A sheet-metal cover hides the front of a roller conveyor for standing glass. Four arms hold it, reaching forward from the beam that carries the rollers.

- Datum: the floor, and the upright line through the glass's lower edge.
- The beam's front face leans back 8 degrees. It is flat from 508 mm upward, where it lies 7 mm behind the line.
- Rollers, 62 mm across, stand in front of the beam, 91 mm apart. Each arm passes midway between two.
- The cover's top has its underside at 540.5 mm; one M6 screw comes down into each arm, 58 mm ahead of the line.
- The cover's front has its inner face 128.5 mm ahead, from 226 to 490 mm up. A sloping part joins front and top.
- A boot may push the cover's lower part with 200 N; the arm must back it there.
- 240 a year.

Between two rollers there are 91 - 62 = 29 mm. A 12 mm plate on edge leaves 8.5 mm on each side and is thick enough to take an M6 thread in its edge. Everything else can then be had from one laser-cut outline in S235, with no bends.

The arm's rear edge is cut at 8 degrees and lies on the flat of the beam for its weld. A 32 mm high neck runs forward under the cover's top, with the thread 14 mm deep. A leg then goes down behind the cover's front to 240 mm, just above its lower edge, so a boot meets steel and not loose sheet.

A push of 200 N at the leg's end acts 284 mm below the neck and gives 56,800 / (12 x 32² / 6) = 28 MPa in the neck, and under 50 MPa where the screw hole weakens it. The leg narrows from 32 to 20 mm downward, as the moment falls. The sloping edge keeps about 4 mm clear of the cover's own slope.

The model, in CadQuery:

```python
"""Cover arm."""

import math
import cadquery as cq

LEAN, LINE_HEIGHT = 8, 560
LINE = cq.Location((0, 0, LINE_HEIGHT), (1, 0, 0), -LEAN)
SLOPE = math.tan(math.radians(LEAN))
COVER_T = 1.5
PLATE_T = 12
FACE = 14
WALL_COVER = [(-100, 225), (-130, 225), (-130, 495), (-85, 542), (-36, 542)]
ROLLER_BEAM = (60, 120, 5)
BEAM_TOP = ROLLER_BEAM[1] / 2
ARM_SCREW_Y = -58


def in_line(x, y, s):
    return (LINE * cq.Location((x, y, s))).toTuple()[0]


def blind_thread(point, d, core, depth):
    """Tapped hole going down from a point, with the core drilled 5 deeper to the drill's point."""
    section = [(0, 0), (d / 2, 0), (d / 2, -depth), (core / 2, -depth), (core / 2, -depth - 5), (0, -depth - 5 - 0.3 * core)]
    return cq.Workplane("XZ", origin=point).polyline(section).close().revolve(360, (0, 0, 0), (0, 1, 0))


front, top = WALL_COVER[1][0] + COVER_T, WALL_COVER[-1][1] - COVER_T
_, root_y, root_z = in_line(0, FACE, 2 * ROLLER_BEAM[2] - BEAM_TOP)
rim = [(root_y, root_z), (root_y + (top - root_z) * SLOPE, top), (-78, top), (front, 488), (front, 240), (-108, 240), (-96, 476), (-65, root_z)]

result = (
    cq.Workplane("YZ")
    .polyline(rim)
    .close()
    .extrude(PLATE_T / 2, both=True)
    .cut(blind_thread((0, ARM_SCREW_Y, top), 6, 5, 14))
)
```
